Between the two carbon caps of a drone's wing spar, something must carry shear from the root to the boom. Distances are from the aircraft's centre line, heights from the wing's seam plane. The root rib's outer face is at 131.1 mm and the boom-side rib's inner face at 620 mm. Both ribs are 6 mm thick and have closed mortises centred at height 7, 20 mm and 16 mm high. Ribs of 3 mm at 314 and 6 mm at 397.5 cross over it from above, slotted up to height 7. The caps are 10 mm wide. Their inner faces taper from +25.8 and -9.5 mm at the root to +23.0 and -8.3 mm at the boom. At 4 g the shear grows from 480 N at the root to 540 N at the 397.5 mm rib. 400 a year.

Shear of 540 N in a long flat piece with joints cut into it points to laser-cut birch plywood. The thickness is settled at the rib slots, where only the lower part of the web is continuous.

At 397.5 mm about 15.7 mm of height remains. With 6 mm plywood the mean shear there is 540 / (15.7 × 6) = 5.7 MPa, and the peak in a rectangular section is 1.5 times that, 8.6 MPa. Birch plywood's characteristic panel shear strength is about 9.5 MPa, so 6 mm holds at 4 g, with only about 10% in hand. With 3 mm the peak would be 17.2 MPa, far more than birch plywood can be trusted with.

The height tapers from 35.3 to 31.3 mm, which leaves a 0.05 mm glue line at each cap. Tenons 5.8 mm long enter the end ribs' mortises and set the web's height. The slots for the two crossing ribs are 3.1 and 6.1 mm wide and open upward, so the ribs drop in and locate themselves.

The model, in build123d:

```python
"""Root web, between the spar's caps from the root rib to the boom-side rib.

Drawn flat: x is the distance from the aircraft's centre line, y the height from the wing's seam plane, and z runs through the thickness.
"""

import math
from collections import namedtuple
from build123d import *

CUT = Mode.SUBTRACT
WING_WALL = 0.57
FILM = 0.05
PLAY = 0.1  # in a glued slot or hole
PLY, THICK_PLY, BLOCK_PLY = 3, 4, 6
SHOULDER_X = 125
TIP_X = 1435
ROOT_CHORD = 324
TIP_CHORD = 272
ROOT_THICK = 41
TIP_THICK = 31
CREST, UPPER_SHARE = 0.31, 0.7  # the thickest place, and the share above the seam
EDGE = 1.5
TRACTOR_X, BOOM_X = 355, 640
SPAR_Y = 104
CAP_WIDTH = 10
CAP_THICK = 2
SPAR_SLOT_Z = 7
SPAR_TENON = 20
ROOT_RIB_X = SHOULDER_X + PLAY + BLOCK_PLY / 2
NACELLE_RIB = 41
BOOM_RIB = 12
BOOM_TENON = 16
SPAR_START = ROOT_RIB_X + BLOCK_PLY / 2
Flap = namedtuple("Flap", "start end chords radii travel tube")
AILERON = Flap(908, 1431, (68, 47), (9.3, 6.8), 20, (12, 11))


def between(a, b, t):
    return a + (b - a) * t


def rise(u, power):
    """Height of a full oval at u of its half width; power 2 is an ellipse."""
    return max(1 - abs(u) ** power, 0) ** (1 / power)


def foil_height(y, section, inset=0):
    """Height of an aerofoil above its seam: an oval nose, the fuller the more slender it is, and a run-out to a rounded edge."""
    nose, crest, tail, high, edge = section
    power = min(1.55 + 0.13 * (crest - nose) / high, 2.4)
    if y <= crest:
        parallel = min(high * rise((crest - y + inset * math.sin(t)) / (crest - nose), power) - inset * math.cos(t) for t in (math.radians(10 * k) for k in range(10)))
        return max(parallel, 0.6 * (high - inset) * rise((crest - y) / (crest - nose - inset), 2))
    tail, high, edge = tail - inset, high - inset, max(edge - inset, 0.3)
    return between(high, edge, min((y - crest) / (tail - crest), 1) ** 1.7) * rise(max(1 - (tail - y) / min(edge, 3), 0), 2)


def wing_section(x, side, edge=EDGE):
    """Nose, thickest place, tail, height and edge of the upper (1) or lower (-1) side at x."""
    t = (x - SHOULDER_X) / (TIP_X - SHOULDER_X)
    chord, thick = between(ROOT_CHORD, TIP_CHORD, t), between(ROOT_THICK, TIP_THICK, t)
    return 0, CREST * chord, chord, thick * (UPPER_SHARE if side > 0 else 1 - UPPER_SHARE), edge


SPAR_END = AILERON.end
JOINER_RIB_X, TORQUE_RIB_X = TRACTOR_X + NACELLE_RIB + (BLOCK_PLY - PLY) / 2, BOOM_X - BOOM_RIB - (BLOCK_PLY + THICK_PLY) / 2
ROOT_WEB_END = TORQUE_RIB_X - BLOCK_PLY / 2


def cap_z(x, side):
    """The outer face of the upper or lower spar cap; it runs straight from root to tip."""
    ends = [foil_height(SPAR_Y + CAP_WIDTH / 2, wing_section(end, side), WING_WALL + 0.15) for end in (SPAR_START, SPAR_END)]
    return side * between(*ends, (x - SPAR_START) / (SPAR_END - SPAR_START))


NACELLE_RIBS = [(TRACTOR_X - NACELLE_RIB, PLY), (JOINER_RIB_X, BLOCK_PLY)]
start = SPAR_START
end = ROOT_WEB_END
thick = BLOCK_PLY
tenons = [(SPAR_START, BLOCK_PLY, SPAR_TENON), (ROOT_WEB_END, BLOCK_PLY, BOOM_TENON)]
straddled = NACELLE_RIBS
window = None

corners = (start, -1), (end, -1), (end, 1), (start, 1)
with BuildPart() as plate:
    with BuildSketch():
        Polygon(*((x, cap_z(x, side) - side * (CAP_THICK + FILM)) for x, side in corners), align=None)
        for x, length, height in tenons:
            with Locations((x, SPAR_SLOT_Z)):
                Rectangle(2 * (length - 2 * PLAY), height)
        for x, rib in straddled:
            with Locations((x, SPAR_SLOT_Z - PLAY)):
                Rectangle(rib + PLAY, 30, align=(Align.CENTER, Align.MIN), mode=CUT)
        if window:
            with Locations((window, SPAR_SLOT_Z)):
                SlotOverall(40, 10, mode=CUT)
    extrude(amount=thick)

result = plate.part
```
